A capstan's motor has a 17 mm shaft with an 11 mm bore, 18 mm deep, in its end. The pinion to be designed goes into that bore and drives a 66-tooth wheel, module 1, shift -0.3, at 4.71:1 and 40 mm centre distance. The wheel is 9 mm wide and lies from 1.5 to 10.5 mm in front of the shaft's end. A 3 x 16 mm spring pin crosses the shaft 7 mm behind that end. When the motor is fitted or removed, the pinion passes through a lip seal made for a 17 mm shaft. It runs in grease at 2,000 rpm and sees 9.7 N m at stall; 2,000 a year.

The ratio asks for 14 teeth of module 1. Shifted by +0.3 they measure 16.6 mm over the tips, just under the shaft's 17 mm. But the seal's free lip is about 1 mm tighter than its shaft, near 16 mm, so the teeth stretch it as they pass. Square ends could cut it, and a 0.3 mm chamfer, down to 16 mm, would hardly lead it on. So both ends have a chamfer of 0.8 mm at 45 degrees, down to 15 mm, about 1 mm under the free lip: the front ends meet it when the motor is fitted, the rear ends when it is removed. The teeth are tumbled until their edges, which the model shows sharp, have a smooth 0.1 mm radius. The gaps are packed with grease whenever the pinion goes through the seal.

The teeth are 11 mm long. They start at the shaft's end and reach 0.5 mm past the wheel. The front chamfer thus lowers the tips over the first 0.3 mm of the wheel's 9 mm, by 0.3 mm at most, which the mesh can spare; the rear one stays clear of the wheel. Their root is 12.1 mm across, and their rear ends make a shoulder against the motor shaft.

The shank is 10.98 mm in diameter and 16 mm long, 2 mm short of the bore's floor. The cross pin carries the torque: 9.7 N m over the 11 mm shank is about 880 N at each side.

The piece is turned from 16MnCr5, drilled, hobbed, tumbled and case hardened.

The model, in FreeCAD:

```python
"""Motor pinion. z runs along its axis toward the motor, whose shaft ends at z = 109."""

from math import acos, atan2, cos, degrees, radians, sin, tan
import FreeCAD as App
import Part
from FreeCAD import Vector


def polar(r, angle):
    return Vector(r * cos(radians(angle)), r * sin(radians(angle)), 0)


def heading(a, b):
    return degrees(atan2(b[1] - a[1], b[0] - a[0]))


MOTOR_PINION = (1, 14, 0.3)
BACKLASH = 0.08  # off each gear's teeth
OUT = (0, 0)
PIN_D = 3
FIRST_Z, MOTOR_TIP, MOTOR_PIN_Z, SHANK_D, SHANK_END = 98.5, 109, 116, 11, 125
ORIGIN, Z_AXIS = Vector(0, 0, 0), Vector(0, 0, 1)


def tip_d(gear):
    return gear[0] * (gear[1] + 2 + 2 * gear[2])


def root_r(gear):
    return tip_d(gear) / 2 - 2.25 * gear[0]


def tangent_arc(edge, end):
    """An arc that carries on smoothly from the end of edge."""
    start = edge.valueAt(edge.LastParameter)
    chord = end - start
    length = chord.Length
    halfway = edge.tangentAt(edge.LastParameter) + chord * (1 / length)
    middle = start + halfway * (length / halfway.Length**2)
    return Part.Arc(start, middle, end).toShape()


def tooth_gaps(gear, start, end):
    """What the hob cuts from a blank: 20 degree involute gaps, with a tooth on +x."""
    m, teeth, shift = gear
    base, root, tip = m * teeth / 2 * cos(radians(20)), root_r(gear), tip_d(gear) / 2 + 0.1
    involute = lambda a: degrees(tan(a) - a)
    half = 90 / teeth - degrees((2 * shift * m * tan(radians(20)) - BACKLASH) / (m * teeth)) - involute(radians(20))
    low = max(base, root + 0.4 * m)
    flank = [polar(r, half + involute(acos(base / r))) for r in (low, (low + tip) / 2, tip)]
    foot = polar(root, heading(OUT, flank[0]) - degrees(0.3 * m / root))
    side = Part.Arc(flank[2], flank[1], flank[0]).toShape()
    edges = [
        Part.LineSegment(Vector(tip + 1, 0, 0), flank[2]).toShape(),
        side,
        tangent_arc(side, foot),
    ]
    mirrored = [edge.mirror(ORIGIN, Vector(0, 1, 0)) for edge in reversed(edges)]
    bottom = Part.LineSegment(foot, Vector(foot.x, -foot.y, 0)).toShape()
    profile = Part.Face(Part.Wire(edges + [bottom] + mirrored))
    gap = profile.extrude(Vector(0, 0, end - start)).translated(Vector(0, 0, start))
    return [gap.rotated(ORIGIN, Z_AXIS, (k + 0.5) * 360 / teeth) for k in range(teeth)]


def cross_hole(z, d=PIN_D):
    return Part.makeCylinder(d / 2, 24, Vector(-12, 0, z), Vector(1, 0, 0))


blank = Part.makeCylinder(tip_d(MOTOR_PINION) / 2, MOTOR_TIP - (FIRST_Z - 0.5), Vector(0, 0, FIRST_Z - 0.5))
# leads the teeth through the seal's lip, both ways; tumbling rounds their edges by 0.1, not drawn
blank = blank.makeChamfer(0.8, [edge for edge in blank.Edges if edge.isClosed()])

shank = Part.makeCylinder((SHANK_D - 0.02) / 2, SHANK_END - MOTOR_TIP, Vector(0, 0, MOTOR_TIP))
shank = shank.makeChamfer(
    0.3, [edge for edge in shank.Edges if edge.isClosed() and edge.CenterOfMass.z > SHANK_END - 0.01]
)

# a quarter turn puts the seams in a tooth gap, clear of the cross hole
pinion = blank.fuse(shank).rotated(ORIGIN, Z_AXIS, 90)

for gap in tooth_gaps(MOTOR_PINION, FIRST_Z - 0.5, MOTOR_TIP):
    pinion = pinion.cut(gap)

result = pinion.cut(cross_hole(MOTOR_PIN_Z))
Part.show(result)
```
